- Guides 4 or 5 mm polyethylene rod against a turning screw, which pulls it down to a knife.
- Datum: this part's lower face, on the screw's axis; z points up.
- Housing: 38 mm bore, with a shoulder at z = 44 that narrows to 35.1 mm.
- Below: the barrel's rim, 33 mm inside and 38 mm outside, presses up at z = 0.
- Screw: a 24 mm four-start thread from z = 4 to 36.
- Knife: it sweeps 0.3 mm below z = 0, and the rod must be cut there cleanly.
- Rod: it comes in 40° from the axis, and reaches radius 13.2 mm at z = 29.
- A 4 mm pin in the housing, opposite the rod, ends at radius 16 mm, z = 39. It fixes the angle. This part must come out downward past it.
- 20 a year.

The lower face is half of a pair of shears, so the bush is O1 tool steel, hardened, and ground on that face and on its seats. It is turned first, with 0.3 mm left for grinding on the outside diameter and on the length. Finished, it is 37.94 mm outside, 44 mm long and 24.2 mm bore.

A groove 6 mm wide is broached along the bore, its floor 15.2 mm from the axis. Rod of 4 mm then stands 0.8 mm into the thread's path, or 0.7 mm once the screw has moved over by its play. Rod of 5 mm stands in 1 mm more. About 3.5 mm of wall remains behind the groove, whose lower end is the cutting edge. A slanting 5.8 mm hole leads the rod in.

On the far side a slot 4.2 mm wide and 9 mm deep is open at the top. It takes the pin, and lets the bush slide down off it.

The part in OpenSCAD (millimetres):

```openscad
// Feed bush. The lower end of its groove is the edge that the knife cuts against.

$fn = 96;
eps = 0.01;

LEAD_IN = 0.8;
BARREL_SPIGOT = 38;
BARREL_TOP = 394;
FEED_D = 80;
BUSH_L = 44;
BUSH_PLAY = 0.2;
ROD_GROOVE_W = 6;
ROD_GROOVE_R = 15.2;
// a pin in the housing turns the groove to the inlet
BUSH_PIN_D = 4;
BUSH_PIN_L = 24;
BUSH_PIN_DOWN = 5;
INTAKE_D = 24;
// where the rod's way meets the groove
INLET_R = 13.2;
INLET_Z = 423;
INLET_D = 5.5;
INLET_LEAN = 40;

// its Z points out along the rod's way
module inlet() {
    translate([INLET_R, 0, INLET_Z])
        rotate([0, INLET_LEAN, 0])
            children();
}

module rod_way(d, start = -8) {
    inlet()
        translate([0, 0, start])
            cylinder(d = d, h = 100);
}

module feed_bush_profile() {
    r = BARREL_SPIGOT / 2 - 0.03;
    polygon([
        [0, 0],
        [r, 0],
        [r, BUSH_L - LEAD_IN],
        [r - LEAD_IN, BUSH_L],
        [0, BUSH_L]
    ]);
}

module bush_slot() {
    r = FEED_D / 2 - BUSH_PIN_L;  // radius to the centre of its round inner end
    width = BUSH_PIN_D + 0.2;
    depth = BUSH_PIN_DOWN + BUSH_PIN_D;

    translate([0, 0, BUSH_L - depth])
        linear_extrude(depth + eps)
            hull()
                for (x = [-r, r - BARREL_SPIGOT])
                    translate([x, 0])
                        circle(d = width);
}

difference() {
    rotate_extrude()
        feed_bush_profile();

    translate([0, 0, -eps])
        cylinder(d = INTAKE_D + BUSH_PLAY, h = BUSH_L + 2 * eps);

    translate([0, -ROD_GROOVE_W / 2, -eps])
        cube([ROD_GROOVE_R, ROD_GROOVE_W, BUSH_L + 2 * eps]);

    translate([0, 0, -BARREL_TOP])
        rod_way(INLET_D + 0.3);

    bush_slot();
}
```
